Design the piece that ties a machine's stand to a concrete floor with one M10 bolt. It joins the upright back face of a 40 mm square floor rail, whose corners are rounded to 4 mm, and the rail itself rests on the floor. When someone pushes the machine's top, the floor may press up with 600 N at the piece's outer end, or the bolt may hold it down against a pull of 170 N. The floor is washed daily. Each stand has four, so 400 a year.

This is an angle of 6 mm 304 plate, 50 mm wide, laser-cut and folded once with a 9 mm inside radius. One fold gives a foot on the floor and an upright to weld to the rail.

The upright is 36 mm high, which is where the rail's flat face ends below its rounded top edge. The foot reaches 80 mm from the rail. Its 12 mm hole lies 55 mm out, clear of the bend, so a washer sits flat and a drill gets past the rail.

The floor's push decides the thickness. 600 N on a lever of 77 mm to the middle of the upright is 46 Nm; a section of 50 x 6 mm has a modulus of 300 mm³, so the stress is about 154 MPa, below the 210 MPa or so at which 304 yields. The outer corners are rounded to 6 mm for people's shoes.

The model, in CadQuery:

```python
"""Anchor tab."""

import cadquery as cq

PLATE = 6
ANCHOR_W = 50
ANCHOR_L = 80
ANCHOR_H = 36
CORNER = 6

inside = 1.5 * PLATE
outside = inside + PLATE

tab = (
    cq.Workplane("YZ")
    .moveTo(0, ANCHOR_H)
    .lineTo(0, outside)
    .tangentArcPoint((outside, 0), relative=False)
    .lineTo(ANCHOR_L, 0)
    .lineTo(ANCHOR_L, PLATE)
    .lineTo(outside, PLATE)
    .tangentArcPoint((PLATE, outside), relative=False)
    .lineTo(PLATE, ANCHOR_H)
    .close()
    .extrude(ANCHOR_W / 2, both=True)
)
tab = tab.faces(">Y").edges("|Z").fillet(CORNER)
tab = tab.copyWorkplane(
    cq.Workplane("XY", origin=(0, ANCHOR_L - ANCHOR_W / 2, PLATE))
).hole(2 * 6)

result = tab
```
